- Job: close the upper end of an air cylinder and take its M5 air fitting on the axis.
- Datum: the ledge in the barrel on which the cap rests.
- Barrel: 38.1 mm bore below the ledge, 40 mm above it. Its rim is 5.85 mm above the ledge, and the cap shouldn't stand out.
- The piston's rubber guard comes to 5.45 mm below the ledge.
- A DIN 472 ring for 40 mm lies 2 mm above the ledge and holds the cap. Its lugs reach in to 15.4 mm from the axis, and pliers must get at them.
- O-ring: 35.5 × 1.5 mm.
- Load: 6.9 bar, 786 N upward.
- The cap can turn in its seat, so a fitter must be able to hold it from above while he tightens the fitting.
- 600 a year.

A round plug with one central thread is a turning job; I use 6061-T6 bar and anodise it.

The spigot goes 4.8 mm down the bore, 0.65 mm short of the piston's guard, and carries the O-ring. It is 38.02 mm across, so it slides in without scraping. The 39.8 mm flange is 2 mm thick, which brings its top level with the retaining ring's groove.

A boss in the middle lifts the port's mouth above the retaining ring, where a spanner reaches the fitting. It stops 5.6 mm above the ledge, 0.25 mm under the barrel's rim. At 26 mm across it leaves 2.4 mm to the ring's lugs, where the pliers go in.

Two holes in the boss, 3.1 mm across and 19 mm apart, take a pin spanner. They are 4 mm deep and blind, so they don't leak.

The model, in build123d:

```python
"""Rear cap. Sunk in the barrel's upper end, with the air port in its boss.

Z points up from the spigot's lower end; the barrel's ledge is at z = 4.8."""

from build123d import *

EDGE = 0.3  # broken edges and lead-ins
PLUG_PLAY = 0.08  # of the cap in the anodised bore
PITCH = {4: 0.7, 5: 0.8, 6: 1.0}  # metric coarse threads
BORE = 38.1
CAP_SEAT_D = 40
PORT_M, PORT_DEPTH = 5, 5  # M5 air ports to ISO 16030
RING_ROOT_D, RING_SLOT_W = 35.7, 2  # the O-ring's groove
CAP_SPIGOT_H, CAP_FLANGE_T, CAP_GROOVE_Z, CAP_BOSS_D, CAP_H = 4.8, 2, 1.3, 26, 10.4
SPANNER_D, SPANNER_PITCH, SPANNER_DEPTH = 3.1, 19, 4  # a 3 mm pin spanner holds the cap while a fitting is tightened
SIDES = (1, -1)
SPANNER_HOLES = [(a * SPANNER_PITCH / 2, 0) for a in SIDES]


def tap_drill(m):
    return m - PITCH[m]


def half_section(*points):
    """The half section of a round piece about Z, from (diameter, z) corners."""
    with BuildSketch(Plane.XZ) as section:
        with BuildLine():
            Polyline(*[(d / 2, z) for d, z in points], close=True)
        make_face()
    return section.sketch


plug_d, flange_d, flange_top = BORE - PLUG_PLAY, CAP_SEAT_D - 0.2, CAP_SPIGOT_H + CAP_FLANGE_T
with BuildPart() as cap:
    revolve(half_section(
        (0, 0), (plug_d - 2 * EDGE, 0), (plug_d, EDGE), (plug_d, CAP_GROOVE_Z), (RING_ROOT_D, CAP_GROOVE_Z),
        (RING_ROOT_D, CAP_GROOVE_Z + RING_SLOT_W), (plug_d, CAP_GROOVE_Z + RING_SLOT_W),
        (plug_d, CAP_SPIGOT_H), (flange_d, CAP_SPIGOT_H), (flange_d, flange_top), (CAP_BOSS_D, flange_top),
        (CAP_BOSS_D, CAP_H - EDGE), (CAP_BOSS_D - 2 * EDGE, CAP_H), (0, CAP_H)), Axis.Z)
    with Locations((0, 0, CAP_H)):
        CounterSinkHole(PORT_M / 2, PORT_M / 2 + EDGE, PORT_DEPTH, 90)
        Hole(tap_drill(PORT_M) / 2, CAP_H)
    with Locations(*[(x, y, CAP_H) for x, y in SPANNER_HOLES]):
        Hole(SPANNER_D / 2, SPANNER_DEPTH)

result = cap.part
```
